- Needed: 600 a year of the moving half of a drone arm's folding joint. It swings 90° down and carries the latch lever.
- Positions are from the tube's axis at the joint's face, outward and upward.
- It holds a 40 mm carbon tube whose end is 5 mm out, by two level M4 bolts at 18 and 54 mm. Leads pass through the middle.
- The fixed half offers a fork with a 12.2 mm slot and an 8 mm pin, 31.5 mm below the axis in the plane of the face. The pin runs in a plain bush, 10 mm outside and 12 mm long. The slot's back wall stands 7.5 mm behind the pin's axis, and the moving half stops against it at 90°.
- The lever turns on a 5 mm pin, 5.5 mm out and 28.5 mm up. Its cheeks are 12.4 mm apart.
- Rotor thrust of 200 N acts 535 mm out and presses the faces together above the hinge. In a 3 g landing the arm's weight pulls on the lever's pin with about 600 N.
- Outdoor use, folded by hand.

Thrust makes 200 N x 0.535 m = 107 N m at the face. With some 50 mm between hinge and face contact, the hinge must hold 2.1 kN, and that settles the tongue.

The tongue is 12 mm wide to fill the fork, with a 10 mm hole for the bush. About 4.4 mm of metal remains above and below the hole together, so the net section is 53 mm² and its mean stress 40 N/mm², which 6061-T6 takes easily.

I saw the part from an extrusion with a ring, a top rib and a bottom keel, then mill the side view. The rib is reduced to one rounded lug for the lever's pin, 12 mm wide between the cheeks. The keel becomes the tongue, and further out a small lug.

The tube's 40.1 mm seat is 67 mm deep behind a 5 mm shoulder. Both cross bolts fall within it, so a broken tube pulls out without heat or solvent.

The part in build123d (millimetres):

```python
"""Outer sleeve."""

from build123d import *

FITTED_HOLE = 4.2
LEAD_IN = 0.5
CUTTER_R = 3
SEAT_D = 40.1
SLEEVE_D, SLEEVE_FLAT, SLEEVE_BORE, SHOULDER, CABLE_CHAMFER = 46, 22.4, 37, 5, 1.2
OUTER_L = 72
SLEEVE_BOLTS = (18, 54)
SPINE_Z, RIB_W, RIB_Z, KEEL_W, KEEL_Z = 23.5, 12, 38, 26, -39
HINGE_Z = -31.5
KNUCKLE_R = 7
KNUCKLE_CORNER = 6
KNUCKLE_W = 12
HEEL_L = 18
HINGE_BUSH_D = 10
TAB_UNDER, TAB_UNDER_Z = (52, 64), -31  # the lug under the outer sleeve
PIVOT, LUG_R, LEVER_PIN_D = (5.5, 28.5), 5.5, 5


def block(x0, x1, y0, y1, z0, z1, mode=Mode.ADD, corner=0, along=Axis.Z):
    """A box between its faces, with the edges along one axis rounded."""
    box = Solid.make_box(abs(x1 - x0), abs(y1 - y0), abs(z1 - z0), Plane((min(x0, x1), min(y0, y1), min(z0, z1))))
    add(box.fillet(corner, box.edges().filter_by(along)) if corner else box, mode=mode)


def rod(a, b, d, mode=Mode.ADD, d_end=None):
    """A cylinder or a cone from a to b."""
    run = Vector(b) - Vector(a)
    plane = Plane(a, z_dir=run)
    add(Solid.make_cone(d / 2, d_end / 2, run.length, plane) if d_end else Solid.make_cylinder(d / 2, run.length, plane), mode=mode)


def bore(a, b, d, d_end=None):
    rod(a, b, d, Mode.SUBTRACT, d_end)


def mouth(at, inward, d, size=LEAD_IN):
    """The lead-in chamfer of a bore."""
    bore(at, Vector(at) + Vector(inward) * size, d + 2 * size, d)


def outline(points, radii=0):
    """A closed outline as a face; radii rounds every corner, or each by its own radius."""
    radii = radii if isinstance(radii, (list, tuple)) else [radii] * len(points)
    face = Face(Wire.make_polygon([Vector(*p) for p in points]))
    for point, radius in zip(points, radii):
        if radius:
            face = face.fillet_2d(radius, [face.vertices().sort_by_distance(Vector(*point))[0]])
    return face if face.normal_at().Z > 0 else -face


def slab(face, plane, start, end, mode=Mode.ADD):
    """A flat face laid on a plane, and extruded between two offsets from it."""
    extrude(plane.offset(start) * face, amount=end - start, dir=plane.z_dir, mode=mode)


def both(points):
    """An outline that is symmetric about its second axis, from its right half."""
    return points + [(-u, v) for u, v in reversed(points)]


def ring_section():
    Circle(SLEEVE_D / 2)
    Rectangle(2 * SLEEVE_FLAT, SLEEVE_D, mode=Mode.INTERSECT)


def sleeve_section():
    """The extrusion that both halves of the fold are cut from."""
    with BuildSketch() as section:
        ring_section()
        add(outline(both([(RIB_W / 2, 0), (RIB_W / 2, RIB_Z)])))
        add(outline(both([(KEEL_W / 2, KEEL_Z), (KEEL_W / 2, 0)])))
        Circle(SLEEVE_BORE / 2, mode=Mode.SUBTRACT)
    return section.sketch


def sleeve(way, length, side_view):
    """Half a fold joint that runs from its face toward way: the extrusion, cut to its side view, with seat and bolt holes."""
    slab(sleeve_section(), Plane.YZ, -way * KNUCKLE_R, way * length)
    slab(side_view, Plane.XZ, -SLEEVE_D, SLEEVE_D, Mode.INTERSECT)
    bore((way * SHOULDER, 0, 0), (way * length, 0, 0), SEAT_D)
    mouth((way * length, 0, 0), (-way, 0, 0), SEAT_D)
    mouth((0, 0, 0), (way, 0, 0), SLEEVE_BORE, CABLE_CHAMFER)
    for x in SLEEVE_BOLTS:
        bore((way * x, -SLEEVE_D, 0), (way * x, SLEEVE_D, 0), FITTED_HOLE)


def outer_side_view():
    (px, pz), top, (t0, t1) = PIVOT, HINGE_Z + KNUCKLE_R, TAB_UNDER
    points = [(0, pz + LUG_R), (px + LUG_R, pz + LUG_R), (px + LUG_R, SPINE_Z), (OUTER_L, SPINE_Z), (OUTER_L, -SPINE_Z), (t1 + 2, -SPINE_Z), (t1, TAB_UNDER_Z), (t0, TAB_UNDER_Z),
              (t0 - 2, -SPINE_Z), (HEEL_L, -SPINE_Z), (HEEL_L - 7, KEEL_Z), (-KNUCKLE_R, KEEL_Z), (-KNUCKLE_R, top), (0, top)]
    return outline(points, [2, LUG_R, CUTTER_R, 0, 0, 6, 2, 2, 6, 6, 3, KNUCKLE_R + 1, KNUCKLE_CORNER, 0])


px, pz = PIVOT
with BuildPart() as outer:
    sleeve(1, OUTER_L, outer_side_view())
    for side in (-1, 1):
        block(-10, 30, side * KNUCKLE_W / 2, side * KEEL_W, -SPINE_Z, -50, Mode.SUBTRACT)
    bore((0, -KEEL_W, HINGE_Z), (0, KEEL_W, HINGE_Z), HINGE_BUSH_D)
    bore((px, -RIB_W, pz), (px, RIB_W, pz), LEVER_PIN_D)

result = outer.part
```
